A stabilised camera ball has its tilt motor on one side and only a bearing on the other, so it needs adjustable ballast on the bearing side. Design one unit of that ballast.

- It goes on a flat ring-shaped face inside the bearing cover, free from 21 to 36.4 mm in diameter.
- Four M2 threads, 3.4 mm deep, lie on a 15.8 mm radius at 45°, 135°, 225° and 315°. Screws are M2 x 4 with heads 4 mm across.
- The face is 33 mm from the roll axis. One unit should change the balance about that axis by 0.7 to 0.9 mN m.
- Normally two units are fitted. The assembler must be able to leave one off or put a second on top, and to correct the tilt balance too.
- It must not disturb a magnetic angle sensor in the same housing.
- 1,600 units a year.

0.8 mN m at 33 mm asks for about 2.5 g. Brass is heavy, not magnetic and sold as sheet, so a flat piece cut by laser does it, with tumbling to take off the burrs.

I make it half a ring, so that two fill the face, and a single one also shifts the balance about the tilt axis. The inner radius is 12.8 mm and the outer 18 mm, inside the 18.2 mm that the cover leaves. Each end stops 0.5 mm short of the middle, so a pair has a 1 mm gap and never jams.

At 1.21 mm thick the area of 239 mm² weighs 2.46 g. That is 0.79 mN m about the roll axis. The centroid is 10.1 mm off the tilt axis, which gives 0.24 mN m there.

Two 2.2 mm holes at 45° and 135° match the threads. With two pieces stacked, an M2 x 4 screw still has 1.6 mm in the thread.

The model, in build123d:

```python
"""Trim weight."""

from math import cos, radians, sin
from build123d import *

CLEAR_D = 2.2
TRIM_BORE_R, TRIM_R, TRIM_T, TRIM_GAP, TRIM_SCREW_R = 12.8, 18, 1.21, 1, 15.8  # half rings that are stacked or left off until roll and pitch balance
TRIM_ANGLES = (45, 135, 225, 315)


def polar(r, angle):
    return r * cos(radians(angle)), r * sin(radians(angle))


with BuildPart() as weight:
    with BuildSketch():
        Circle(TRIM_R)
        Circle(TRIM_BORE_R, mode=Mode.SUBTRACT)
        split(bisect_by=Plane.XZ.offset(-TRIM_GAP / 2), keep=Keep.BOTTOM)
        with Locations(*[polar(TRIM_SCREW_R, a) for a in TRIM_ANGLES[:2]]):
            Circle(CLEAR_D / 2, mode=Mode.SUBTRACT)
    extrude(amount=TRIM_T)

result = weight.part
```
